A counterbalance cylinder pulls on a robot's link arm; this is its moving part. Distances in mm from the cylinder's rear pin.
- Barrel: 63 bore, open from 46 to 296. A piston seal (groove 63 × 54.5 × 5) and a guide ring (groove 63 × 58 × 9.7) run in it.
- Head and gland reach to 366, with a rod seal and wiper for 36.
- Front pin: 557 away with the arm upright, 750 at full lean. The eye on it has an M24 thread, 35 deep, in a face 76 behind the pin.
- Oil on the rod side: 140 to 230 bar, 255 at 45 °C, 315 when the burst disc opens. It only ever pulls.
- The eye must not work loose, and is tightened by spanner.
- The rod comes out into wet ore dust.
- 100 a year.

Oil acts on the ring between 63 and 36 mm, 2,099 mm²: 54 kN at 255 bar. Rod and piston are turned in one piece from 42CrMo4, so no joint has to carry this inside the oil.

- From piston face to shoulder it is 426 mm long. The piston then stops 9 mm short of the barrel's rear end and 18 mm short of its front.
- The piston is 30 mm long with both grooves in it, and 0.4 mm smaller than the bore, so only the guide ring and the seal touch.
- The M24 end is tightened to 450 N m, which gives about 105 kN. That is twice the pull, so the shoulder never lifts off the eye.
- The thread's relief is the weakest place: 20 mm diameter, 334 MPa from tightening. It has a full 3 mm radius against fatigue.
- Flats of 30 mm near the shoulder take the spanner; they never reach the gland.
- The rod is ground, hard chromed and polished for the seals and against rust.

CAD program (FreeCAD, mm):

```python
"""Piston rod. z = 0 is the piston's rear face, and the thread points up. Held by its flats, it is tightened in its eye to 450 N m with thread lock: 105 kN, twice the greatest working pull."""

import math

import FreeCAD as App
import Part
from FreeCAD import Vector

BARREL_BORE = 63
ROD_D = 36
ROD_L = 426
ROD_THREAD = 32
PISTON_L = 30
ROD_FLATS, ROD_FLATS_Z, ROD_NECK, ROD_RELIEF = 30, (ROD_L - 28, ROD_L - 8), 20, 6
PISTON_GROOVES = {"guide ring": (58, 4, 13.7), "seal": (54.5, 19, 24)}  # root, from, to
PISTON_PLAY = 0.4
stock = 0

r, shank = (BARREL_BORE - PISTON_PLAY) / 2, ROD_D / 2 + stock

# The round relief meets the thread's cylinder at relief_z - half and relief_z + half
relief_z = ROD_L + ROD_RELIEF / 2
half = math.sqrt((ROD_RELIEF / 2) ** 2 - ((ROD_NECK + ROD_RELIEF) / 2 - 12) ** 2)

lower = [(0, 0), (r - 1, 0), (r, 2)]
for root, z0, z1 in PISTON_GROOVES.values():
    lower += [(r, z0), (root / 2, z0), (root / 2, z1), (r, z1)]
lower += [(r, PISTON_L), (shank, PISTON_L), (shank, ROD_L - 4), (ROD_D / 2 - 1.4, ROD_L),
          (12, ROD_L), (12, relief_z - half)]
upper = [(12, relief_z + half), (12, ROD_L + ROD_THREAD - 2), (10, ROD_L + ROD_THREAD),
         (0, ROD_L + ROD_THREAD), (0, 0)]
lower = [Vector(x, 0, z) for x, z in lower]
upper = [Vector(x, 0, z) for x, z in upper]

if stock:
    neck = Part.LineSegment(lower[-1], upper[0])
else:
    neck = Part.Arc(lower[-1], Vector(ROD_NECK / 2, 0, relief_z), upper[0])

profile = Part.Wire(Part.makePolygon(lower).Edges + [neck.toShape()] + Part.makePolygon(upper).Edges)
piston = Part.Face(profile).revolve(Vector(0, 0, 0), Vector(0, 0, 1), 360)

if not stock:
    z0, z1 = ROD_FLATS_Z
    flat = Part.makeBox(2 * ROD_D, ROD_D - ROD_FLATS / 2, z1 - z0, Vector(-ROD_D, ROD_FLATS / 2, z0))
    for turn in (0, 180):
        piston = piston.cut(flat.rotated(Vector(0, 0, 0), Vector(0, 0, 1), turn))

result = piston.removeSplitter()
Part.show(result)
```
